- Finger-tightened nut that clamps a 1/8 in (3.175 mm) tube in the port of a solvent bottle cap. 40,000 a year.
- Datum: the shoulder of the ferrule that the nut lands on, heights upward.
- Ferrule: shoulder Ø5.18; above it a nose Ø4.3 narrowing to Ø3.9 at 0.9 high. The nose's tip has to be closed by 0.3 mm on the diameter, after which the nut must stop on the shoulder.
- Port: 1/4-28 UNF, threaded from 0.9 below the datum to its mouth at 6.2.
- The tube runs right through and is threaded in from above.
- A vent stands 12 mm to one side, which limits the diameter above the port to 11 mm.
- Torque 0.4 N·m. Room at 5 to 40 °C; solvent only as drips.

The nose tries to burst the nut's thin end, so the material should be tough and free of fibres to split along. Unfilled acetal is, and it moulds well. Two side slides form the thread.

The end opens at Ø4.35 and narrows at 23° a side to the Ø3.35 bore. At 0.9 deep the cone is Ø3.59, which closes the Ø3.9 tip by 0.3. It first touches 0.37 mm before the end, about 150° of turn. Then the flat end lands on the shoulder and the rest of the torque is plain thrust.

The bore widens upward to Ø3.75 for draft, with a flared mouth that guides the tube in. The two bore pins meet behind the cone, so no seam crosses it.

0.4 N·m on a Ø9.6 head takes 83 N at the fingers. The head is therefore 10.4 long with 32 vee grooves, 0.3 deep. The shank is 14 long, so the head stands 7.8 above the port.

The model, in CadQuery:

```python
"""Tube nut."""

import cadquery as cq
from math import radians, tan

DRAFT = tan(radians(0.6))
UNF_D, UNF_PITCH, UNF_DRILL = 6.35, 25.4 / 28, 5.5  # 1/4-28 UNF
CORE_TOP = 31
PORT_DEPTH = 8.5
FLOOR_Z = CORE_TOP - PORT_DEPTH
HEAD_D, HEAD_H, HEAD_EDGE, KNURLS, KNURL_H = 9.6, 10.4, 0.5, 32, 0.3
SHANK_L, FREE_TURNS = 14, 7
FERRULE_BASE = 2.3
NUT_MOUTH, NUT_SLOPE, NUT_BORE, NUT_TIP = 4.35, tan(radians(23)), 3.35, 0.5
NUT_CONE = (NUT_MOUTH - NUT_BORE) / 2 / NUT_SLOPE
NUT_Z = FLOOR_Z + FERRULE_BASE
NUT_IN = CORE_TOP - NUT_Z


def turned(*corners):
    """Revolves an outline of (diameter, z) or (diameter, z, corner radius) about Z."""
    points = [(c[0] / 2, c[1]) for c in corners]
    outline = cq.Sketch().polygon(points + points[:1])
    for d, z, radius in (c for c in corners if len(c) == 3):
        outline.vertices(cq.selectors.NearestToPointSelector((d / 2, z, 0))).fillet(radius).reset()
    return cq.Workplane("XZ").placeSketch(outline).revolve(360, (0, 0, 0), (0, 1, 0))


def flute(body, d, z0, z1, depth, count):
    """Cuts a straight knurl of vee grooves that deepen upward, for draft."""
    groove = (
        cq.Workplane("XY")
        .box(depth * 2**0.5, depth * 2**0.5, z1 - z0, centered=(True, True, False))
        .rotate((0, 0, 0), (0, 0, 1), 45)
        .rotate((0, 0, 0), (0, 1, 0), -0.9)
        .val()
    )
    grooves = (
        cq.Workplane("XY", origin=(0, 0, z0))
        .polarArray(d / 2, 180 / count, 360, count)
        .eachpoint(lambda loc: groove.moved(loc), True)
    )
    return body.cut(grooves)


def helix(d, lead, z, width, depth):
    """One turn of a 60 degree thread form, from its base at diameter d inward."""
    r, crest = d / 2, width / 2 - depth / tan(radians(60))
    return (
        cq.Workplane("XZ")
        .polyline([(r, z - width / 2), (r, z + width / 2), (r - depth, z + crest), (r - depth, z - crest)])
        .close()
        .sweep(cq.Wire.makeHelix(lead, lead, r), isFrenet=True)
    )


def knurled_screw(tip, shank, head):
    """A 1/4-28 shank that starts with the outline tip, under a knurled head."""
    body = turned((0, 0), *tip, (UNF_D, shank, 0.3), (HEAD_D - 2 * HEAD_EDGE, shank + 0.05), (HEAD_D, shank + HEAD_EDGE),
                  (HEAD_D - 2 * DRAFT * head, shank + head, HEAD_EDGE), (0, shank + head))
    return flute(body, HEAD_D, shank, shank + head + 1, KNURL_H, KNURLS)


top, wide = SHANK_L + HEAD_H, NUT_BORE + 0.4
nut = knurled_screw([(UNF_DRILL, 0), (UNF_D, NUT_TIP)], SHANK_L, HEAD_H)

# one 1/4-28 thread from NUT_TIP up: its groove is cut here only above the port, and the shank inside the port is drawn plain
turn = helix(UNF_D + 0.1, UNF_PITCH, NUT_IN, 0.8, 0.5).val()
thread = (
    cq.Workplane("XY")
    .pushPoints([(0, 0, k * UNF_PITCH) for k in range(FREE_TURNS)])
    .eachpoint(lambda loc: turn.moved(loc), True)
)
nut = nut.cut(thread)

bore = turned((0, 0), (NUT_MOUTH, 0), (NUT_BORE, NUT_CONE), (wide, top - 0.6), (wide + 1.2, top), (0, top))
result = nut.cut(bore)
```
